- Locks a folding drone arm at its hinge. A hand slides it along the arm to free the hinge, then back.
- Datum: x runs out along the arm's centre line, from abreast of the hinge's upright pivot, which stands at y 5.
- The arm folds by 50° about the pivot, toward +y. Slid home again, the collar must lock it there too.
- Fixed side: a fork, 28 square outside with R3 corners, whose tips end at x 40.
- Moving side: the arm, the same 28 square from x 40.8 to 85.
- Two sprung pins with Ø5.9 bodies stand in the arm at x 46.5, y 7.5, one up and one down. From 14.05 off the centre line each has a Ø4.9 shoulder 2 long, then a Ø3 button 3.4 long. A thumb presses them in by 2.4.
- The pins must hold the collar home and stay captive.
- Load: a 120 N sideways knock at the rotor, 432 from the pivot.
- Outdoors, with grit and rain; it slides at every set-up.
- 240 a year.

The knock makes 120 × 0.432 = 52 N·m about the pivot. The collar meets the fork's tips about 35 mm out, so it takes some 1.5 kN there. A closed square ring holds both tips at once, and 7075-T6 keeps it light. It is milled, as the bore must fit well: 28.1 mm, 0.1 mm over the arm.

The outside is 34 mm square, so the wall is 2.95 mm. That houses the pin's 2 mm shoulder and leaves the button 2.4 mm proud, just what the thumb must press.

At home the collar starts at x 29.3. Its 23 mm length covers 10.7 mm of fork and 11.5 mm of arm. It slides 13 mm, which clears the tips by 2.3 mm.

A keyhole in the top and the bottom does the locking. The shoulder sits in a 5 mm hole; pressed in, it drops below the wall, and only the button runs along a 3.2 mm slot. The pin's 5.9 mm body can't pass the hole, so the pin stays captive. The slot's end keeps the collar on the arm. Rounded edges spare the hand. Their 2 mm radius also lets the collar slide home on the folded arm, 0.12 mm clear of the fork's flank.

CAD program (CadQuery, mm):

```python
"""Lock collar. Locks the open arm by sliding over the fork's tips, and the folded one by standing against the fork's flank.

Here x runs out from the collar's inner end, which is 29.3 from the pivot when the collar is home.
"""

import cadquery as cq

LEAD_IN = 0.4
BEAM, BEAM_R = 28, 3
COLLAR, COLLAR_L, COLLAR_X, COLLAR_PLAY, COLLAR_EDGE, COLLAR_TRAVEL = 34, 23, 29.3, 0.1, 2, 13
LOCK_X = 46.5
LOCK_Y = 7.5
KEYHOLE_D, KEYHOLE_W = 5, 3.2


def square(size, radius):
    """A rounded square across the arm."""
    return cq.Sketch().rect(size, size).vertices().fillet(radius)


collar = (
    cq.Workplane("YZ")
    .placeSketch(square(COLLAR, BEAM_R + (COLLAR - BEAM) / 2))
    .extrude(COLLAR_L)
    .faces("<X or >X")
    .edges()
    .fillet(COLLAR_EDGE)
)

# A pocket along the arm with a lead-in at each mouth.
pocket = (
    cq.Workplane("YZ")
    .placeSketch(square(BEAM + COLLAR_PLAY, BEAM_R + COLLAR_PLAY / 2))
    .extrude(COLLAR_L)
)
reach = BEAM / 2 + LEAD_IN
mouths = cq.selectors.BoxSelector(
    (-1, -reach, -reach), (COLLAR_L + 1, reach, reach), boundingbox=True
)
collar = collar.cut(pocket).faces("<X or >X").edges(mouths).chamfer(LEAD_IN)

keyhole = (
    cq.Workplane("XY")
    .center(LOCK_X - COLLAR_X, LOCK_Y)
    .circle(KEYHOLE_D / 2)
    .extrude(COLLAR, both=True)
)
slot = (
    cq.Workplane("XY")
    .center(LOCK_X - COLLAR_X - COLLAR_TRAVEL / 2, LOCK_Y)
    .slot2D(COLLAR_TRAVEL + KEYHOLE_W, KEYHOLE_W)
    .extrude(COLLAR, both=True)
)

result = collar.cut(keyhole.union(slot))
```
